We need the front half of a greeter robot's egg-shaped cover, 60 a year. Datum: egg axis at counter height; x right, y back, z up, in mm.

- Outside: an ellipsoid of radius 137.5 and half-height 205, centred at z = 177.
- Rear cover: meets it at y = 0; screws from behind at (±101, 60), (±125, 190) and (±64, 345) in x, z.
- Base tray: top at z = 14, with a locating lip of 79.7 radius.
- Tray and frame screws, also from behind: (±68, −28, 27) and (±61, −45, 306).
- Hatch: 172 wide, z = 36 to 250, held shut by 3 x 2 magnets meeting at (±73, −97, 240), 4 N in all.
- Ticket niche: 120 wide, running up from the hatch; fingers need room to z = 276 at x = ±35 to ±60.
- Ticket printer: sends 58 mm paper forward into the niche from an outlet at y = −66, z = 250 to 252.
- Neck: 52 across, turning in the top.

Guests see it closely, and it is wiped daily.

Loads are small, but the shape is double-curved, with a niche and many fixing points. At 60 a year a mould with slides would not pay, so the shell is sintered in PA12, then filled, sanded and painted gloss.

The wall is 2.5 mm. A lip 1.5 mm thick reaches 4 mm into the rear cover with 0.5 mm play, so the seam lines up before the screws go in. Ten bosses, 7 mm across with 2.3 mm pilots, take thread-forming screws from behind and leave the front free of heads.

The hatch opening leaves a 1 mm seam round the hatch. Two lugs hang behind its upper edge and hold the magnets in 3.2 mm pockets. The niche's roof and the finger pockets are formed in the same wall.

The neck hole is 54 mm, which leaves 1 mm round the neck, too little for a finger. A small slanted slot goes through the upper front.

CAD program (build123d, mm):

```python
"""Body front."""

from functools import cache
from build123d import *

UP = (Align.CENTER, Align.CENTER, Align.MIN)
SIDES = (-1, 1)
FAR = 400
PILOT, PILOT_DEEP, BOSS = 2.3, 9, 7  # for 2.9 thread-forming screws
WALL = 2.5
LIP_T, LIP_H, LIP_PLAY = 1.5, 4, 0.5
EGG_R, EGG_HALF, EGG_Z = 137.5, 205, 177
NECK_HOLE = 54
SEAM = 1
HATCH_W = 172
HATCH_LOW = 36
HATCH_TOP = 250
NICHE_W = 120
CHUTE_Y, CHUTE_Z, CHUTE_SLOPE, CHUTE_END = -118, 231, 37, 30.5  # the ticket chute, from its lower corners
ROOF_Y, ROOF_Z, ROOF_END = -111, 260, 12.5
FUNNEL_Y, FUNNEL_LOW, FUNNEL_TOP = -69, 246.5, 256  # its mouth, before the printer's outlet
GRIP_X = 35
GRIP_ROOF = 276
GRIP_Y = -95
EYE_X, EYE_Z, EYE_L, EYE_W, EYE_SLANT = -32, 292, 10, 3.5, 65  # small slanted slot through the upper front
BODY_SCREWS = [(101, 60), (125, 190), (64, 345)]  # x, z
LOW_FIX, TOP_FIX = (68, -28, 27), (61, -45, 306)  # the front shell on tray and frame
TRAY_TOP = 14
MAGNET_D, MAGNET_T, MAGNET_AT, LUG_W, LUG_T = 3, 2, (73, -97, 240), 8, 4  # two pairs of 2 N: with the hinge, a finger pulls 6 N
NECK_LOW = 370
CHUTE = Pos(0, CHUTE_Y, CHUTE_Z) * Rot(CHUTE_SLOPE, 0, 0)
ROOF = Pos(0, ROOF_Y, ROOF_Z) * Rot(-CHUTE_SLOPE, 0, 0)
TO_BACK = Rot(-90, 0, 0)
TO_FRONT = Rot(90, 0, 0)
MAGNETS = [Pos(s * MAGNET_AT[0], *MAGNET_AT[1:]) for s in SIDES]


def across(y):
    """The x-z plane at y; a positive extrusion goes toward the front."""
    return Plane.XZ.offset(-y)


def block(x0=-FAR, x1=FAR, y0=-FAR, y1=FAR, z0=-FAR, z1=2 * FAR):
    return Solid.make_box(x1 - x0, y1 - y0, z1 - z0, Plane((x0, y0, z0)))


@cache
def egg(inset=0.0):
    with BuildPart() as solid:
        with BuildSketch(Plane.YZ):
            with Locations((0, EGG_Z)):
                Ellipse(EGG_HALF - inset, EGG_R - inset, rotation=90)
                Rectangle(FAR, 2 * FAR, align=(Align.MIN, Align.CENTER), mode=Mode.INTERSECT)
        revolve(axis=Axis.Z)
    return solid.part


def niche(grow=0.0):
    """The wedge between the ticket chute and its roof, the funnel from the printer behind it, and a finger pocket over each end."""
    chute, roof = ([tuple((place * Pos(0, y, 0)).position)[1:] for y in (-EGG_R / 2, end)] for place, end in ((CHUTE, CHUTE_END), (ROOF, ROOF_END)))
    with BuildPart() as room:
        with BuildSketch(Plane.YZ):
            Polygon(*chute, (FUNNEL_Y, FUNNEL_LOW), (FUNNEL_Y, FUNNEL_TOP), *reversed(roof), align=None)
            if grow:
                offset(amount=grow, kind=Kind.INTERSECTION)
        extrude(amount=NICHE_W / 2 + grow, both=True)
        for s in SIDES:
            pocket = block(*sorted((s * (GRIP_X - grow), s * (NICHE_W / 2 + grow))), y1=FUNNEL_Y - WALL + grow, z0=HATCH_TOP + SEAM, z1=GRIP_ROOF + grow)
            add(pocket if grow else pocket & egg(WALL + LIP_PLAY))
        add(block(y1=FUNNEL_Y), mode=Mode.INTERSECT)
    return room.part


@cache
def belly():
    """The front half of the egg with its niche; front shell and hatch are cut from it."""
    with BuildPart() as skin:
        add(egg())
        add(egg(WALL) - niche(WALL), mode=Mode.SUBTRACT)
        add(block(y1=0, z0=TRAY_TOP), mode=Mode.INTERSECT)
        add(niche(), mode=Mode.SUBTRACT)
    return skin.part


edge = HATCH_W / 2 + SEAM
with BuildPart() as shell:
    for y, inset, reach in ((0, WALL / 2, LIP_H), (LIP_H, WALL + LIP_PLAY, LIP_H)):  # lip that locates the rear shell
        with BuildSketch(across(y)):
            with Locations((0, EGG_Z)):
                Ellipse(EGG_R - inset, EGG_HALF - inset)
                Ellipse(EGG_R - WALL - LIP_PLAY - LIP_T, EGG_HALF - WALL - LIP_PLAY - LIP_T, mode=Mode.SUBTRACT)
            with Locations((0, LOW_FIX[2])):
                Rectangle(FAR, NECK_LOW - LOW_FIX[2] - 2 * LIP_H, align=(Align.CENTER, Align.MIN), mode=Mode.INTERSECT)
        extrude(amount=reach)
    seats = [(s * x, y, z) for s in SIDES for x, y, z in (*[(x, 0, z) for x, z in BODY_SCREWS], LOW_FIX, TOP_FIX)]
    for seat in seats:  # screw bosses
        add(Solid.make_cylinder(BOSS / 2, EGG_R, Plane(seat, z_dir=(0, -1, 0))) & egg(1))
    for magnet in MAGNETS:  # lugs that the hatch shuts against
        with BuildSketch(Plane(magnet.position, x_dir=(0, 1, 0), z_dir=(1, 0, 0))):
            rise = HATCH_TOP + 2 * SEAM - MAGNET_AT[2]
            Polygon((0, -LUG_W / 2), (LUG_T, -LUG_W / 2), (LUG_T, rise + LUG_W), (-3 * LUG_T, rise + LUG_W), (-3 * LUG_T, rise), (0, rise), align=None)
        add(extrude(amount=LUG_W / 2, both=True, mode=Mode.PRIVATE) & egg(1))
    add(belly() - block(-edge, edge, z0=HATCH_LOW - SEAM, z1=HATCH_TOP + SEAM))
    with Locations(*[magnet * TO_BACK for magnet in MAGNETS]):
        Cylinder(MAGNET_D / 2 + 0.1, MAGNET_T, align=UP, mode=Mode.SUBTRACT)
    with Locations(*[Pos(seat) * TO_FRONT for seat in seats]):
        Cylinder(PILOT / 2, PILOT_DEEP, align=UP, mode=Mode.SUBTRACT)
    with Locations((0, 0, NECK_LOW)):
        Cylinder(NECK_HOLE / 2, NECK_HOLE, align=UP, rotation=(0, 0, 90), mode=Mode.SUBTRACT)
    with BuildSketch(across(GRIP_Y)):
        with Locations((EYE_X, EYE_Z)):
            SlotOverall(EYE_L, EYE_W, rotation=EYE_SLANT)
    extrude(amount=EGG_R, mode=Mode.SUBTRACT)

result = shell.part
```
